Cover for the chassis of a hanging static eliminator bar, 3,000 a year: it keeps high voltage inside, sheds 8 W without vents, meets V-0 and weighs at most 0.5 kg. With x from mid-length and z from the nozzle rims, end caps meet it at x ±512 below z 34 and ±525 above z 41; the chassis slides in on 2 mm ridges, 24 mm across at z 28, and is 22 mm wide at z 62; sixteen 11.7 mm nozzle shanks enter from below at 60 mm pitch, with a 23 × 0.5 mm steel strip at z 12 bare between them and its 2.8 mm tab rising at x −510. The front takes, at z 45, a 43 × 19 × 1 mm window at x −414.5, four rubber keys with 15 × 1 mm rims from x −496 at 17 mm pitch, and a flat film 21 mm high.

Nearly everything here runs the full length, so one extruded section does most of the work, and a router adds the openings from below and from the front. ABS V0 insulates and is light: 3.2 cm² × 105 cm × 1.1 g/cm³ = 0.37 kg, where aluminium would weigh 0.9 kg.

Walls are about 2 mm. The crown's 13 mm inner radius clears the chassis by 0.9 mm at z 62. Upright flanks from z 34 to 57 give the film a flat face. Ribs on each side form a 2.6 mm groove, so the 2 mm ridges slide with 0.6 mm of play.

The floor is 3.4 mm thick to hold a 1 mm slot for the strip. Lips carry the strip's edges, and the 16 mm gap between them leaves its middle bare. A recess at one end admits the tab. Nozzle holes of 15 mm clear the shanks by 1.65 mm. Window and keys sit in 1 mm deep seats, flush under the film. A shallow groove runs along each side.

The model, in build123d:

```python
"""Housing."""

from build123d import *

LENGTH, WIDTH, TOP, WALL = 1080, 30, 72, 2
NOZZLES, PITCH = 16, 60
PLAY = 0.3
BOTTOM, FOOT_WIDTH, FOOT_R, WAIST_Z = 11, 27, 2, 34
CROWN_Z = TOP - WIDTH / 2
GROOVE_Z, GROOVE_WIDTH, GROOVE_DEPTH = 56.7, 1.4, 0.7
FLOOR_Z = 14.4
RIB = 1.5
RIB_GAP = 22
RIDGE = 2
RIDGE_Z = 28
LIP, LIP_GAP, STRIP_SLOT = 1, 16, 1  # slot of the ground strip; its lips cover the strip beside the nozzles
TAB_SLOT_WIDTH, TAB_SLOT_DEPTH = 5, 3.3  # with the end cap at x -512 it traps the tab end of the strip
CAP_SHORT = 15
CAP_LONG = 28
STEP_LOW_Z, STEP_HIGH_Z, STEP_R = 34, 41, 5
STEP_X, END_X = LENGTH / 2 - CAP_LONG, LENGTH / 2 - CAP_SHORT
PANEL_Z = 45
KEY_PITCH = 17
KEY_X = [-496 + KEY_PITCH * i for i in range(4)]
KEY_RIM = 1
KEY_SEAT_D = 15.4
KEY_HOLE_D = 13
PANE_X, PANE_SIZE, PANE, PANE_R, PANE_LEDGE = -414.5, (43, 19), 1, 2.5, 1.8
DUCT_Z = 25.5
DUCT_D = 21
DUCT_BOTTOM = DUCT_Z - DUCT_D / 2
STRIP_WIDTH = 23
NOZZLE_HOLE_D = 15


def bar_outline(grow, bottom, corner):
    """The bar's section: round crown, upright flanks, and a foot that narrows."""
    half, foot = WIDTH / 2 + grow, FOOT_WIDTH / 2 + grow
    with BuildSketch() as outline:
        with BuildLine():
            Polyline((-half, CROWN_Z), (-half, WAIST_Z), (-foot, bottom), (foot, bottom), (half, WAIST_Z), (half, CROWN_Z))
            CenterArc((0, CROWN_Z), half, 0, 180)
        make_face()
        fillet(outline.vertices().group_by(Axis.Y)[0], corner)
    return outline.sketch


def cap_side():
    """All that lies on a cap's side of the stepped joint; x = 0 at the step."""
    step, far = CAP_LONG - CAP_SHORT, 2 * TOP
    with BuildPart() as side:
        with BuildSketch(Plane.XZ) as joint:
            Polygon((0, -far), (far, -far), (far, far), (step, far), (step, STEP_HIGH_Z), (0, STEP_LOW_Z), align=None)
            fillet(joint.vertices().sort_by_distance((0, STEP_LOW_Z, 0))[0], STEP_R)
        extrude(amount=far, both=True)
    return side.part


def housing_section():
    with BuildSketch() as section:
        add(bar_outline(0, BOTTOM, FOOT_R))
        add(bar_outline(-WALL, FLOOR_Z, WALL / 2), mode=Mode.SUBTRACT)
        with Locations((0, RIDGE_Z + PLAY)):
            with GridLocations(RIB_GAP + 2 * RIB, RIDGE + RIB + 2 * PLAY, 2, 2):
                RectangleRounded(2 * RIB, RIB, 0.4)
        with Locations((-WIDTH / 2, GROOVE_Z), (WIDTH / 2, GROOVE_Z)):
            RectangleRounded(2 * GROOVE_DEPTH, GROOVE_WIDTH, 0.4, mode=Mode.SUBTRACT)
        with Locations((0, BOTTOM + LIP)):
            Rectangle(STRIP_WIDTH + 2 * PLAY, STRIP_SLOT, align=(Align.CENTER, Align.MIN), mode=Mode.SUBTRACT)
            Rectangle(LIP_GAP, LIP, align=(Align.CENTER, Align.MAX), mode=Mode.SUBTRACT)
    return section.sketch


front = Plane.XZ.offset(WIDTH / 2)
with BuildPart() as housing:
    with BuildSketch(Plane.YZ.offset(-END_X)):
        add(housing_section())
    extrude(amount=2 * END_X)
    with PolarLocations(STEP_X, 2):
        add(cap_side(), mode=Mode.SUBTRACT)
    with BuildSketch():
        with GridLocations(PITCH, 0, NOZZLES, 1):
            Circle(NOZZLE_HOLE_D / 2)
        with Locations((-STEP_X, 0)):
            SlotOverall(2 * TAB_SLOT_DEPTH, TAB_SLOT_WIDTH)
    extrude(amount=DUCT_BOTTOM, mode=Mode.SUBTRACT)
    with BuildSketch(front):
        with Locations((PANE_X, PANEL_Z)):
            RectangleRounded(PANE_SIZE[0] + PLAY, PANE_SIZE[1] + PLAY, PANE_R)
    extrude(amount=-PANE, mode=Mode.SUBTRACT)
    with BuildSketch(front):
        with Locations((PANE_X, PANEL_Z)):
            RectangleRounded(PANE_SIZE[0] - 2 * PANE_LEDGE, PANE_SIZE[1] - 2 * PANE_LEDGE, PANE_R)
    extrude(amount=-WALL, mode=Mode.SUBTRACT)
    with Locations(front), Locations(*[(x, PANEL_Z) for x in KEY_X]):
        CounterBoreHole(KEY_HOLE_D / 2, KEY_SEAT_D / 2, KEY_RIM, WALL)

result = housing.part
```
